A short welded spacer joins a robot's tool face to its welding gun. This part is the spacer's upper plate.

Datum: tool axis.
- Tool face, ISO 9409-1-125-6-M10: six M10 on Ø125 mm, the first on the y axis; two Ø10 dowels on the same circle, on the x axis.
- Below: two upright plates are welded on, 15 mm thick and 78 mm wide along y, with inner faces at x ±78 mm.
- A key must pass from above to four M12 gun screws at x ±76, y ±53 mm, and from below to a grease plug at x +28 mm.
- Load: 165 kg centred 0.34 m below, so 550 N m tilting, and 450 N m about the axis.
- The upper face must be flat after welding.
- Needed: 1,000 a year.

Because it is welded, the plate is S235, laser-cut, and 15 mm thick when finished. Its face and its screw and dowel holes are finished only after welding, when the heat has done its pulling.

At 200 × 160 mm it reaches 7 mm past the uprights' outer faces, which leaves room for a weld. The corners are rounded to 32 mm; about 13 mm of steel remains outside the key holes there.

Six M10 screws at 45 kN hold 6 × 45 × 0.12 × 62.5 mm = 2.0 kN m by friction, against 450 N m about the axis. The dowels only place the gun.

Five holes of 19.5 mm let a key through, four to the gun's screws and one to the grease plug. So the gun comes off while this plate stays on the robot, and grease can be drained with the spacer in place.

CAD program (build123d, mm):

```python
"""Spacer flange."""

import math
from collections import namedtuple
from build123d import *

Z = Vector(0, 0, 1)


def ring(count, circle, first=None):
    """Points on a bolt circle, by default half a pitch off the first axis."""
    first = 180 / count if first is None else first
    return [polar(circle / 2, first + 360 * k / count) for k in range(count)]


def polar(radius, angle):
    return radius * math.cos(math.radians(angle)), radius * math.sin(math.radians(angle))


def grid(us, vs):
    return [(u, v) for u in us for v in vs]


Thread = namedtuple("Thread", "pitch clear head sink key")  # ISO 4762 heads, ISO 273 holes
M = {
    3: Thread(0.5, 3.4, 5.5, 6.5, 2.5), 4: Thread(0.7, 4.5, 7, 8.5, 3), 5: Thread(0.8, 5.5, 8.5, 9.5, 4),
    6: Thread(1, 6.6, 10, 11, 5), 8: Thread(1.25, 9, 13, 14, 6), 10: Thread(1.5, 11, 16, 17.5, 8),
    12: Thread(1.75, 13.5, 18, 19.5, 10), 16: Thread(2, 17.5, 24, 26, 14), 20: Thread(2.5, 22, 30, 33, 17),
    24: Thread(3, 26, 36, 40, 19),
}
TOOL_BOLTS, TOOL_DOWELS, TOOL_DOWEL = ring(6, 125, 0), ring(2, 125, 90), 10  # ISO 9409-1-125-6-M10, with a second dowel
FLANGE_PORT = (0, -28)
SPACER_PLATE = 15
TOP_BOLTS = grid((-76, 76), (-53, 53))
KEY_HOLE = M[12].sink


def outline(points):
    """A face inside corners (u, v). A third number rounds the corner, or chamfers it if negative."""
    corners = []
    for before, here, after in zip(points[-1:] + points[:-1], points, points[1:] + points[:1]):
        corner, size = Vector(here[:2]), here[2] if len(here) > 2 else 0
        back, on = ((Vector(p[:2]) - corner).normalized() for p in (before, after))
        half = math.radians(back.get_angle(on)) / 2
        leg = size / math.tan(half) if size > 0 else -size
        crown = corner + (back + on).normalized() * (size / math.sin(half) - size) if size > 0 else None
        corners.append((corner + back * leg, crown, corner + on * leg))
    edges = []
    for (start, crown, end), following in zip(corners, corners[1:] + corners[:1]):
        if crown is not None:
            edges.append(Edge.make_three_point_arc(start, crown, end))
        elif start != end:
            edges.append(Edge.make_line(start, end))
        if end != following[0]:
            edges.append(Edge.make_line(end, following[0]))
    return Face(Wire(edges))


def oblong(width, height, radius=0, u=0, v=0):
    """The corners of a rounded rectangle about (u, v)."""
    return [(u + a * width / 2, v + b * height / 2, radius) for a, b in ((-1, -1), (1, -1), (1, 1), (-1, 1))]


def inset(points, by):
    """The same corners, moved inward."""
    corners = [Vector(p[:2]) for p in points]
    sense = math.copysign(1, sum(a.cross(b).Z for a, b in zip(corners, corners[1:] + corners[:1])))
    moved = []
    for before, here, after, point in zip(corners[-1:] + corners[:-1], corners, corners[1:] + corners[:1], points):
        first, second = (here - before).normalized(), (after - here).normalized()
        mitre = Z.cross(first + second) * (sense * by / (1 + first.dot(second)))
        radius = point[2] - by * math.copysign(1, sense * first.cross(second).Z) if len(point) > 2 and point[2] else 0
        moved.append((here.X + mitre.X, here.Y + mitre.Y, radius))
    return moved


def slab(points, start, end, at=Plane.XY, mode=Mode.ADD, draft=0):
    """Extrudes an outline along the plane's normal; with draft it narrows from start to end."""
    face = at.offset(start) * outline(points)
    if draft:
        narrow = inset(points, abs(end - start) * math.tan(math.radians(draft)))
        loft([face, at.offset(end) * outline(narrow)], ruled=True, mode=mode)
    else:
        extrude(face, end - start, dir=at.z_dir, mode=mode)


def rounds(diameter, start, end, at=Plane.XY, points=((0, 0),), mode=Mode.ADD):
    """Cylinders along the plane's normal."""
    with Locations(*[at.location * Pos(u, v, (start + end) / 2) for u, v in points]):
        Cylinder(diameter / 2, abs(end - start), mode=mode)


def drill(at, points, diameter, depth, above=0):
    rounds(diameter, above, -depth, at, points, Mode.SUBTRACT)


ACROSS = Plane.XY.rotated((0, 0, 90))

with BuildPart() as flange:
    slab(oblong(200, 160, 32), 0, SPACER_PLATE)
    drill(ACROSS, TOOL_BOLTS, M[10].clear, 0, SPACER_PLATE)
    drill(ACROSS, TOOL_DOWELS, TOOL_DOWEL, 0, SPACER_PLATE)
    drill(Plane.XY, TOP_BOLTS, KEY_HOLE, 0, SPACER_PLATE)
    drill(ACROSS, [FLANGE_PORT], KEY_HOLE, 0, SPACER_PLATE)

result = flange.part
```
